All supplies of a robot arm enter through one panel at the back of its cast base. 400 panels a year.

It closes a box with a 292 × 143 mm face and a 256 × 107 mm mouth. Six M5 threads in that face lie 62 mm above and below the middle, at −135, +10 and +135 mm across.

It has to carry:
- two rectangular sockets, 36 mm wide, with bodies 27 × 53 and 27 × 79 mm behind, and M4 screws 70 and 96 mm apart;
- a round socket, 29 mm body, with M3 screws on a 29.4 mm square;
- an M20 air bulkhead and an M12 × 1 grease port;
- a 70 × 34 mm battery pack, put in from outside, and one spare cable entry, each under a screwed cover.

Plugs are pushed and pulled by hand. IP54. Nuts behind the panel cannot be reached once it is closed.

Since nobody can hold nuts behind the closed panel, the screws need threads in the panel itself. Steel 4 mm thick gives M4 nearly six turns and the M12 × 1 port four. Thinner sheet would need press nuts.

The plate is 286 × 141 mm, just inside the box's face. The two tall sockets stand side by side at one end, 50 mm apart, which leaves 22 mm of steel between their windows. The round socket sits low in the middle with the air bulkhead above it. The battery window, 74 × 40 mm, lies low at the other end, with the 28 mm spare entry and the grease port above. Every opening falls within the box's mouth.

Laser cutting makes all windows and plain holes in one pass, and a later change of socket costs only a new drawing and new places in the tapping jig. The threads are tapped in a jig, then the plate is powder coated with the threads masked.

CAD program (build123d, mm):

```python
"""Connector plate, seen from outside. x = 0 is the middle of the box's face, but y = 0 lies 75.5 below its middle; z = 0 is the plate's inner side."""

import math
from collections import namedtuple
from build123d import *

STOCK = 3  # on cast faces that are machined
PITCH = {3: 0.5, 4: 0.7, 5: 0.8, 6: 1, 8: 1.25, 10: 1.5, 12: 1.75, 16: 2}
CLEAR = {3: 3.4, 4: 4.5, 5: 5.5, 6: 6.6, 8: 9, 10: 11, 12: 13.5, 16: 18}
GREASE_PORT_THREAD = (12, 1)
BOX_W = 292
BOX_Z = (4, 147)
CONNECTOR_T = 4
BOX_MID = sum(BOX_Z) / 2
GREASE_PORT_AT = (114, 120)  # grease for the arm's swivel drive comes in here
SIGNAL_SOCKET, POWER_SOCKET = ((-106, BOX_MID), 62), ((-56, BOX_MID), 88)  # place on the connector plate, and length
SOCKET_W = 36
USER_SOCKET_AT, AIR_PORT_AT, SPARE_COVER_AT, BATTERY_WINDOW_AT = (0, 52), (-4, 108), (54, 108), (78, 50)


def spot(way, at, level):
    place = list(at)
    place.insert("XYZ".index(way[1]), level)
    return Vector(*place)


def sense(way):
    return 1 if way[0] == "+" else -1


def facing(way, at, level):
    """A place on a face, with z along its way."""
    return Plane(spot(way, at, level), x_dir=spot(way, (1, 0), 0), z_dir=spot(way, (0, 0), sense(way))).location


def polar(r, angle, at=(0, 0)):
    return (at[0] + r * math.cos(math.radians(angle)), at[1] + r * math.sin(math.radians(angle)))


def four(w, h, at=(0, 0)):
    return [(at[0] + i * w / 2, at[1] + j * h / 2) for i, j in ((1, -1), (1, 1), (-1, 1), (-1, -1))]


def oblong(w, h, r, at=(0, 0)):
    return [(*p, r) for p in four(w - 2 * r, h - 2 * r, at)]


def arcs(outline, grow=0):
    """Start, middle, end, radius and swept angle of each arc of an outline that is grown outward."""
    normals = [math.degrees(math.atan2(b[1] - a[1], b[0] - a[0]) - math.acos((a[2] - b[2]) / math.dist(a[:2], b[:2]))) for a, b in zip(outline, outline[1:] + outline[:1])]
    found = []
    for (u, v, r), first, last in zip(outline, normals[-1:] + normals, normals):
        sweep = (last - first) % 360 if r > 0 else -((first - last) % 360)
        found.append((*(polar(r + grow, first + sweep * t, (u, v)) for t in (0, 0.5, 1)), r + grow, sweep))
    return found


def wire(way, outline, level, grow=0):
    if len(outline) == 1:
        return Wire.make_circle(outline[0][2] + grow, Plane(facing("+" + way[1], outline[0][:2], level)))
    bends, edges = arcs(outline, grow), []
    for bend, following in zip(bends, bends[1:] + bends[:1]):
        edges.append(Edge.make_three_point_arc(*(spot(way, p, level) for p in bend[:3])))
        edges.append(Edge.make_line(spot(way, bend[2], level), spot(way, following[0], level)))
    return Wire(edges)


def prism(way, outline, start, end):
    return Solid.extrude(Face(wire(way, outline, start)), spot(way, (0, 0), end - start))


def spun(profile, way="+Z", at=(0, 0)):
    """A solid of revolution from (radius, level) points; a third number rounds that corner."""
    points = [spot(way, (at[0] + p[0], at[1]), p[1]) for p in profile]
    face = Face(Wire.make_polygon(points))
    for point, p in zip(points, profile):
        if len(p) > 2:
            face = face.fillet_2d(p[2], [min(face.vertices(), key=lambda v: (Vector(v) - point).length)])
    return Solid.revolve(face, 360, Axis(spot(way, at, 0), spot(way, (0, 0), 1)))


Flat = namedtuple("Flat", "note way outline level stock", defaults=(STOCK + 1,))  # an open face
Pocket = namedtuple("Pocket", "note way outline top bottom")
Bore = namedtuple("Bore", "note way at d top bottom cored lead", defaults=(0, 0))  # cored: the diameter that is already there
Boss = namedtuple("Boss", "note way at d outer top bottom lead", defaults=(0,))
Drilled = namedtuple("Drilled", "note way places d top bottom point", defaults=("cone",))  # point: cone, flat or reamed
Tapped = namedtuple("Tapped", "note way places d top depth pitch through", defaults=(None, False))


def tap_drill(cut):
    """Pitch, core diameter and drilled depth of a tapped hole."""
    pitch = cut.pitch or PITCH[cut.d]
    return pitch, round((cut.d - pitch) * 20) / 20, cut.depth + (4 if cut.through else 2) * pitch


def cutters(cut):
    """What a feature takes away."""
    up = sense(cut.way)
    if isinstance(cut, Flat):
        return [prism(cut.way, cut.outline, cut.level, cut.level + up * cut.stock)]
    if isinstance(cut, Pocket):
        return [prism(cut.way, cut.outline, cut.bottom, cut.top)]
    if isinstance(cut, Bore):
        r = cut.d / 2
        mouth = [(r, cut.top - up * cut.lead), (r + cut.lead, cut.top)] if cut.lead else [(r, cut.top)]
        return [spun([(0, cut.bottom), (r, cut.bottom), *mouth, (0, cut.top)], cut.way, cut.at)]
    if isinstance(cut, Boss):
        r = cut.d / 2
        end = [(r - cut.lead, cut.top), (r, cut.top - up * cut.lead)] if cut.lead else [(r, cut.top)]
        return [spun([*end, (r, cut.bottom), (cut.outer / 2, cut.bottom), (cut.outer / 2, cut.top)], cut.way, cut.at)]
    if isinstance(cut, Drilled):
        r = cut.d / 2
        profile = [(r, cut.top), (r, cut.bottom), (0, cut.bottom - up * (cut.point != "flat") * r * math.tan(math.radians(20)))]
    else:
        _, core, deep = tap_drill(cut)
        end, floor = cut.top - up * cut.depth, cut.top - up * deep
        profile = [(cut.d / 2, cut.top), (cut.d / 2, end), (core / 2, end), (core / 2, floor), (0, floor - up * core / 2 * math.tan(math.radians(20)))]
    return [spun([*profile, (0, cut.top)], cut.way, at) for at in cut.places]


def machine(cuts):
    """Takes each feature off the part that is being built."""
    for cut in cuts:
        add(cutters(cut), mode=Mode.SUBTRACT)


PLATE_SCREWS = [(y, BOX_MID + j * 62) for y in (-135, 10, 135) for j in (-1, 1)]
Plate = namedtuple("Plate", "outline thickness holes drilled", defaults=((), ()))


def rounds(places, d):
    return [[(*at, d / 2)] for at in places]


def tapped_through(places, d, thickness):
    return Tapped(f"M{d} through", "+Z", places, d, thickness, thickness, through=True)


def socket_screws(socket):
    return [(socket[0][0], socket[0][1] + j * (socket[1] / 2 + 4)) for j in (-1, 1)]


ROUND_SOCKET_SCREWS, ROUND_SOCKET_HOLE, AIR_PORT_HOLE = 29.4, 30, 20.5  # shell size 20; bulkhead M20 x 1.5
SPARE_SCREWS = four(46, 30, SPARE_COVER_AT)
BATTERY_COVER_SCREWS = [(34, 26), (122, 42), (98, 102), (34, 74)]
SPARE_WINDOW, BATTERY_WINDOW = [(*SPARE_COVER_AT, 14)], oblong(74, 40, 4, BATTERY_WINDOW_AT)
CONNECTOR_OUTLINE = oblong(BOX_W - 6, BOX_Z[1] - BOX_Z[0] - 2, 5, (0, BOX_MID))
CONNECTOR_PLATE = Plate(
    CONNECTOR_OUTLINE, CONNECTOR_T,
    rounds(PLATE_SCREWS, CLEAR[5]) + rounds([USER_SOCKET_AT], ROUND_SOCKET_HOLE) + rounds([AIR_PORT_AT], AIR_PORT_HOLE) + [SPARE_WINDOW, BATTERY_WINDOW]
    + [oblong(SOCKET_W - 8, length - 8, 2, at) for at, length in (SIGNAL_SOCKET, POWER_SOCKET)],
    [tapped_through(socket_screws(SIGNAL_SOCKET) + socket_screws(POWER_SOCKET) + SPARE_SCREWS + BATTERY_COVER_SCREWS, 4, CONNECTOR_T), tapped_through(four(ROUND_SOCKET_SCREWS, ROUND_SOCKET_SCREWS, USER_SOCKET_AT), 3, CONNECTOR_T),
     tapped_through([GREASE_PORT_AT], GREASE_PORT_THREAD[0], CONNECTOR_T)._replace(pitch=GREASE_PORT_THREAD[1])])
sizes = CONNECTOR_PLATE

with BuildPart() as piece:
    add(prism("+Z", sizes.outline, 0, sizes.thickness))
    for hole in sizes.holes:
        add(prism("+Z", hole, 0, sizes.thickness), mode=Mode.SUBTRACT)
    machine(sizes.drilled)

result = piece.part
```
